A rock breaker's two swing cylinders each swivel on two upright 60 mm stub pins, one above and one below, held by a pair of horizontal shelves inside the pedestal. Each pin is held in one shelf only and reaches 53 mm past it into the cylinder's collar. Taking the front wall's inner face and the pedestal's centre line as datum, the pins stand 120 mm back and 155 mm to either side, and the side supports are 1,040 mm apart; a turned boss, 150 mm across and 60 mm high, is welded over each pin hole on the side away from the cylinder. The shelves' facing sides are 256 mm apart, and between them the front wall has a window 950 mm wide and 260 mm high, so each shelf stands 2 mm inside its edge. Each pin brings 119 kN in any level direction at the working pressure of 25 MPa, reversing at every swing, and up to 143 kN when a knock against the boom opens the shock valves at 30 MPa; 60 shelves are made a year.

143 kN at each pin calls for thick plate rather than a folded or ribbed shelf. S355 of 40 mm is flame cut to 1,040 × 250 mm, so three edges can be welded: one to the front wall and two to the side supports.

Behind the wall's window the front edge can be welded from the boss side only, and there each pin's overhang bends it to and fro with up to 143 kN × 47 mm = 6.7 kN m. On a square edge, a fillet on one side would tear open from its root. This edge therefore has a 35° bevel, 38 mm deep, on the boss side, for a weld through the full thickness. The 2 mm left below the bevel are those that stand inside the window's edge, so the weld's root can be seen and dressed through the window. The weld is laid before the bosses go on, as they stand only 18 mm from the bevel.

With the 60 mm boss on top, each pin is held over 100 mm: 143,000 / (60 × 100) = 24 MPa on average. The load acts about 27 mm outside the shelf, 77 mm from the middle of that length, so the pressure peaks at the face toward the cylinder: 24 × (1 + 6 × 77 / 100) = 135 MPa, well under the 345 MPa at which S355 of this thickness yields. That length also keeps the pin from rocking where it leaves the shelf toward the cylinder.

The depth of 250 mm leaves 130 mm from the pin's centre to the free edge. The overhang puts about 216 kN on the plate itself, while the boss pushes back with 73 kN. Tearing out that way would shear two faces of 100 × 40 mm, at 27 MPa.

The 60 mm holes are finished in line with their bosses after welding, since weld shrinkage would otherwise tilt the pins.

CAD program (build123d, mm):

```python
"""Shelf. x runs back from the swing axis, so the front wall's inner face lies at x = 390; y runs across from the pedestal's centre line. The bosses go on the face at z = 40."""

import math
from functools import cache
from build123d import *

SIDES = (-1, 1)
Z = Vector(0, 0, 1)
SMALL = 60
FRONT = 360
FRONT_T = 30
BULKHEAD_AT = 520
SHELF_W = 250
SHELF_T = 40
TRUNNION = (510, 155)
BEVEL = (38, 35)  # depth and degrees, along the front edge; the weld that fills it is left out
POINT = math.tan(math.radians(31))  # rise of a drill's cone


def outline(nodes):
    """A face, anticlockwise round corners (x, y), rounded corners (x, y, r) and eyes."""
    spots, radii = [Vector(n[0], n[1]) for n in nodes], [n[2] if len(n) == 4 else 0 for n in nodes]
    runs = []
    for k, a in enumerate(spots):
        b, ra, rb = spots[(k + 1) % len(nodes)], radii[k], radii[(k + 1) % len(nodes)]
        way = (b - a).normalized().rotate(Axis.Z, math.degrees(math.asin((ra - rb) / (b - a).length)))
        runs.append([a + way.cross(Z) * ra, b + way.cross(Z) * rb, way])
    edges = []
    for k, node in enumerate(nodes):
        before, after = runs[k - 1], runs[k]
        if len(node) == 3:
            back = node[2] * math.tan(math.radians(before[2].get_angle(after[2])) / 2)
            before[1], after[0] = before[1] - before[2] * back, after[0] + after[2] * back
        if len(node) > 2:
            edges.append(Edge.make_tangent_arc(before[1], before[2], after[0]))
    return Face(Wire(edges + [Edge.make_line(a, b) for a, b, _ in runs]))


def box(x0, x1, y0, y1, *r):
    return [(x0, y0, *r), (x1, y0, *r), (x1, y1, *r), (x0, y1, *r)]


def drill_of(hole):
    r, core = hole.d / 2, (hole.d - hole.pitch) / 2
    side = [(r, 0), (r, hole.tap), (core, hole.tap), (core, hole.depth)] if 0 < hole.tap < hole.depth else [(r, 0), (r, hole.depth)]
    half = Face(Wire.make_polygon([(x, 0, z) for x, z in [(0, 0), *side, (0, hole.depth + side[-1][0] * POINT)]]))
    return Plane(origin=hole.at, z_dir=hole.along).location * Solid.revolve(half, 360, Axis.Z)


def plate(nodes, t, holes=(), windows=(), drilled=()):
    with BuildPart() as piece:
        with BuildSketch():
            add(outline(nodes))
            for centre, d in holes:
                with Locations(centre):
                    Circle(d / 2, mode=Mode.SUBTRACT)
            for window in windows:
                add(outline(window), mode=Mode.SUBTRACT)
        extrude(amount=t, dir=Z)
        for hole in drilled:
            add(drill_of(hole), mode=Mode.SUBTRACT)
    return piece.part


@cache
def make_shelf():
    start = FRONT + FRONT_T
    deep, angle = BEVEL
    blank = plate(box(start, start + SHELF_W, -BULKHEAD_AT, BULKHEAD_AT), SHELF_T, [((TRUNNION[0], s * TRUNNION[1]), SMALL) for s in SIDES])
    corners = [(start, SHELF_T - deep), (start, SHELF_T), (start + deep * math.tan(math.radians(angle)), SHELF_T)]
    bevel = Face(Wire.make_polygon([(x, -BULKHEAD_AT, z) for x, z in corners]))
    with BuildPart() as piece:
        add(blank)
        add(Solid.extrude(bevel, Vector(0, 2 * BULKHEAD_AT, 0)), mode=Mode.SUBTRACT)
    return piece.part


result = make_shelf()
```
